The arms of our spray drone fold sideways by hand, each about one pin. Locked open, a sleeve takes the flight loads, so the pin only guides the swing and keeps the joint's friction.

The fork's two cheeks are of glass-filled nylon, 36.8 mm over their outer faces and 4.2 mm thick, with 4.0 mm reamed holes in line. Between them turns the arm's ear, also bored 4.0 mm, with a rubber washer on each side. The pin must draw the cheeks together with 350 N, so that the washers hold a folded arm. That force has to be adjustable with hand tools from outside, and must not work loose in vibration. At most 8 mm may stand out beyond either cheek.

Rain, spray and fertiliser reach it. A machine has eight, so we need 40,000 a year.

Fertiliser and rain call for stainless steel 304. At 40,000 a year the pin is cold-headed with its hexagon socket, and its thread is rolled; no metal is cut.

The shank is 3.94 mm, which leaves 0.06 mm of play in the reamed holes. It is 35.8 mm long, 1 mm less than the cheeks measure over their faces. A washer and nut therefore always bear on the nylon and never on the pin's shoulder, and tightening really squeezes the joint.

Beyond the shoulder the pin steps down to M3 for a self-locking nut, which keeps its setting in vibration. The 350 N is 70 MPa in the thread. At 43 mm under the head, the pin ends 6.2 mm beyond the cheek, enough for washer and nut.

The head is 7.5 mm wide and 2.4 mm high. It presses on the nylon with 350 N / 31.6 mm² = 11 MPa. A 2.5 mm key holds it while the nut is set.

The model, in CadQuery:

```python
"""Hinge pin. Its lock nut draws the fork's cheeks onto the friction washers."""

import math

import cadquery as cq

FORK_TOP = 18.4
PIN_D = 4
PIN_PLAY = 0.06

PIN_GRIP = 2 * FORK_TOP - 1
PIN_THREAD = 3
PIN_L, PIN_HEAD_D, PIN_HEAD_H, PIN_KEY = 43, 7.5, 2.4, (2.5, 1.4)


def pin_profile(thread_d):
    r, end, head = (PIN_D - PIN_PLAY) / 2, thread_d / 2, PIN_HEAD_D / 2
    return [
        (0, -PIN_L),
        (1.1, -PIN_L),
        (end, end - 1.1 - PIN_L),
        (end, end - r - PIN_GRIP),
        (r, -PIN_GRIP),
        (r, 0),
        (head, 0),
        (head, PIN_HEAD_H - 0.6),
        (head - 0.8, PIN_HEAD_H),
        (0, PIN_HEAD_H),
    ]


def hex_socket(across, z, depth):
    return (
        cq.Workplane("XY")
        .workplane(offset=z)
        .polygon(6, across / math.cos(math.pi / 6))
        .extrude(-depth)
    )


result = (
    cq.Workplane("XZ")
    .polyline(pin_profile(PIN_THREAD))
    .close()
    .revolve(360, (0, 0, 0), (0, 1, 0))
    .cut(hex_socket(PIN_KEY[0], PIN_HEAD_H, PIN_KEY[1]))
)
```
